Please design the second wheel of a servo's gear train. It carries a pressed-in pinion that turns on a fixed pin. Zero height is the top of the pin's boss, where that pinion rests; sizes in mm.
- The boss is 3.3 across. From −2.6 down it widens to a fixed tower, 7.5 across.
- Driver: ten teeth, module 0.3, 20°, shift +0.4, on 9.0 centres, teeth from −4.6 to −2.5. Reduction 5:1.
- Above the driver, on its axis, turns a 6.35 pinion from −2.5 to 2.1, then a 14.5 wheel. Below −4.6 turns another wheel.
- Pressed-in pinion: ten-tooth stub, module 0.4, shift +0.35, 4.48 over its cut tips, from 0 up to a shoulder at 1.6.
- Case walls are 8.0 from the axis.

Stall torque is 0.09 N m, at up to about 760 rpm, greased. 100,000 a year.

The driver meshes below the level where the pin can start, because the tower is in the way. So the wheel is a bell: the teeth hang low around the tower and the hub sits above it.

The rim has 50 teeth, 15.36 mm over the tips, and is 1.3 mm thick. That leaves 0.4 mm to the wheel below and 0.4 mm to the pinion above. Stall puts about 12 N on a tooth, which brass bears. C360 also turns and hobs quickly.

The bell is 10.2 mm outside, 0.7 mm clear of the neighbouring pinion, and 8.4 mm inside, at least 0.4 mm clear of the tower. Its 1.4 mm web has a broached ten-tooth hole, 0.04 mm tight on the stub's tips and just free on its flanks. The teeth carry the torque and the press only holds the pieces together. A countersink on top leads the stub in.

The part in CadQuery (millimetres):

```python
"""Wheel B. A bell that reaches down over the tower.

Heights count from the underside of the servo's case; the top of the pin's boss, zero in the brief, is at z = 28.8.
"""

import math
import cadquery as cq


class Gear:
    def __init__(self, module, teeth, shift, angle=20, backlash=0.03):
        self.module, self.teeth, self.shift = module, teeth, shift
        self.angle, self.backlash = angle, backlash


motor_pinion = Gear(0.3, 10, 0.4)
pinion_a, wheel_b = motor_pinion, Gear(0.3, 50, -0.4)
pinion_b = Gear(0.4, 10, 0.35)
pinion_c = Gear(0.5, 10, 0.35)


def tip_d(gear):
    return gear.module * (gear.teeth + 2 + 2 * gear.shift)


def root_d(gear):
    return tip_d(gear) - 4.5 * gear.module


wheel_b_z = (24.6, 25.9)
bell_d, bell_bore, bell_z = 10.2, 8.4, (29.0, 30.4)
stub_cut, stub_play = 0.6, 0.02  # teeth are turned down to a stub that is pressed into the wheel
stub_press = {pinion_a: 0.025, pinion_b: 0.04, pinion_c: 0.04}  # light on thin-walled pinion A, so that its bore stays free
pin_d = 1.5
lead_in = 0.3


def level(z):
    return cq.Workplane("XY", origin=(0, 0, z))


def polar(r, angle):
    return r * math.cos(angle), r * math.sin(angle)


def toothed(z, gear, outside=None, inside=None):
    """Outline of an involute gear with a tooth on +x; outside and inside cut its tips and roots short."""
    pressure, pitch_r = math.radians(gear.angle), gear.module * gear.teeth / 2
    base_r, tip_r, root_r = pitch_r * math.cos(pressure), (outside or tip_d(gear)) / 2, (inside or root_d(gear)) / 2
    thickness = gear.module * (math.pi / 2 + 2 * gear.shift * math.tan(pressure)) - gear.backlash

    def half_angle(r):
        roll = math.acos(min(base_r / r, 1))
        return thickness / (2 * pitch_r) + math.tan(pressure) - pressure - math.tan(roll) + roll

    foot_r = root_r if inside else root_r + 0.25 * gear.module  # the hob rounds the root below this
    start_r, pitch = max(base_r, foot_r), 2 * math.pi / gear.teeth
    middle_r = (start_r + tip_r) / 2
    foot, flank, tip = half_angle(start_r), half_angle(middle_r), half_angle(tip_r)
    outline = level(z).moveTo(*polar(foot_r, -foot))
    for middle in (k * pitch for k in range(gear.teeth)):
        if start_r > foot_r:
            outline = outline.lineTo(*polar(start_r, middle - foot))
        outline = (
            outline.threePointArc(polar(middle_r, middle - flank), polar(tip_r, middle - tip))
            .threePointArc(polar(tip_r, middle), polar(tip_r, middle + tip))
            .threePointArc(polar(middle_r, middle + flank), polar(start_r, middle + foot))
        )
        if start_r > foot_r:
            outline = outline.lineTo(*polar(foot_r, middle + foot))
        outline = outline.threePointArc(polar(root_r, middle + pitch / 2), polar(foot_r, middle + pitch - foot))
    return outline.close()


def stub_d(pinion):
    return tip_d(pinion) - stub_cut


def stub_hole(z, pinion):
    """The toothed hole in a wheel: tight on the tips of the pinion's stub, and just free on its flanks."""
    free = Gear(pinion.module, pinion.teeth, pinion.shift, pinion.angle, pinion.backlash - stub_play)
    return toothed(z, free, stub_d(pinion) - stub_press[pinion])


def stub_mouth_d(pinion):
    """The countersink that leads the stub into that hole."""
    return root_d(pinion) + 2 * lead_in


teeth = toothed(wheel_b_z[0], wheel_b).extrude(wheel_b_z[1] - wheel_b_z[0])
bell = level(wheel_b_z[0]).circle(bell_d / 2).extrude(bell_z[1] - wheel_b_z[0]).edges(">Z").chamfer(lead_in)
bore = level(wheel_b_z[0]).circle(bell_bore / 2).extrude(bell_z[0] - wheel_b_z[0])
hole = stub_hole(bell_z[0], pinion_b).extrude(bell_z[1] - bell_z[0])

result = (
    teeth.union(bell)
    .cut(bore)
    .cut(hole)
    .faces(">Z")
    .workplane(origin=(0, 0, 0))
    .cskHole(pin_d, stub_mouth_d(pinion_b), 90, depth=bell_z[1] - bell_z[0])
)
```
